- Short shaft at the driven end of a cable drum; also takes a hand crank when power fails.
- Distances along the axis from the drum's middle.
- All on a 20 mm bore: drum hub 100 to 137, drive pulley 137 to 168, small pulley 168 to 189, washer to 191, bearing to 203. Hub and pulleys have 6 mm keyways.
- The shaft goes in from inside the drum, where the hub's end is 34 mm across.
- Crank: 14 mm square socket, 10 N m. A fixed tube round the shaft's end stops at 223; the shaft must not stand out of it.
- Peak 40 N m from drive pulley to hub; up to 1.2 kN across the bearing and 700 N of belt pull at 152.5.
- Damp. 150 a year.

Bending decides. Where the shaft leaves the hub, 1.2 kN at the bearing acts 60 mm away, less the belt's share: 72 − 11 = 61 N m. With the keyway's loss that is about 95 MPa, which 303 stainless carries, so I turn the stub from bar and leave it soft.

A 25.5 mm head bears on the hub's inner end, and a circlip groove at 203 closes the stack, so hub, pulleys, washer and bearing need no other stops. One 80 mm keyway, from 105 to 185, serves hub and both pulleys. At 40 N m the key pushes with 4 kN, about 55 MPa on the hub.

Past the groove the shaft drops to 19.8 mm, so the bearing slides over easily. The 13.9 mm square is 15 long and ends at 221.5, inside the tube. It is milled on an 18 mm end, which rounds its corners.

CAD program (CadQuery, mm):

```python
"""Drum stub."""

import cadquery as cq

PLAY = 0.1
DRUM_W = 250
FLANGE_T = 3
DRUM_END = DRUM_W / 2 + FLANGE_T
HUB_PILOT = (34, 28)
STUB_BEARING = (20, 42, 12)
STUB_D = 20
HAND_SQUARE = 14
HAND_SQUARE_L = 15
PULLEY_RIM = 1.5
PULLEY_HUB = 6
DRIVE_W = 25
WIND_W = 9
DRIVE_X = -137


def lathe_section(*points):
    """Half section through (diameter, z) points."""
    return cq.Workplane("XZ").polyline([(d / 2, z) for d, z in points]).close()


def keyway(shaft, width, length, z):
    """A shaft's keyway to DIN 6885, centred at z on its axis."""
    return (
        cq.Workplane("YZ", origin=(shaft / 2 - key_depth(width), 0, z))
        .slot2D(length, width, 90)
        .extrude(width)
    )


def key_depth(width):
    return {3: 1.8, 4: 2.5, 5: 3, 6: 3.5}[width]


DRIVE_L, WIND_L = (width + 4 * PULLEY_RIM for width in (DRIVE_W, WIND_W))
WIND_X = DRIVE_X - DRIVE_L - PULLEY_HUB
STUB_SEAT = WIND_L - WIND_X + 2
STUB_HEAD, STUB_CLIP = DRUM_END - HUB_PILOT[1], STUB_SEAT + STUB_BEARING[2]
STUB_KEY = (STUB_HEAD + 5, STUB_SEAT - 6)


def make_drum_stub():
    square = STUB_CLIP + 3.5
    end = square + HAND_SQUARE_L
    clip = [
        (STUB_D, STUB_CLIP),
        (19, STUB_CLIP),
        (19, STUB_CLIP + 1.3),
        (STUB_D - 2 * PLAY, STUB_CLIP + 1.3),
    ]  # DIN 471 groove
    stub = lathe_section(
        (0, STUB_HEAD - 3),
        (STUB_D + 5.5, STUB_HEAD - 3),
        (STUB_D + 5.5, STUB_HEAD),
        (STUB_D, STUB_HEAD),
        *clip,
        (STUB_D - 2 * PLAY, square - 1),
        (STUB_D - 2, square),
        (STUB_D - 2, end - 1),
        (STUB_D - 4, end),
        (0, end),
    ).revolve(360, (0, 0, 0), (0, 1, 0))
    flats = (
        cq.Workplane("XY", origin=(0, 0, square))
        .circle(STUB_D)
        .rect(HAND_SQUARE - PLAY, HAND_SQUARE - PLAY)
        .extrude(HAND_SQUARE_L)
    )
    return stub.cut(
        keyway(STUB_D, 6, STUB_KEY[1] - STUB_KEY[0], sum(STUB_KEY) / 2)
    ).cut(flats)


result = make_drum_stub()
```
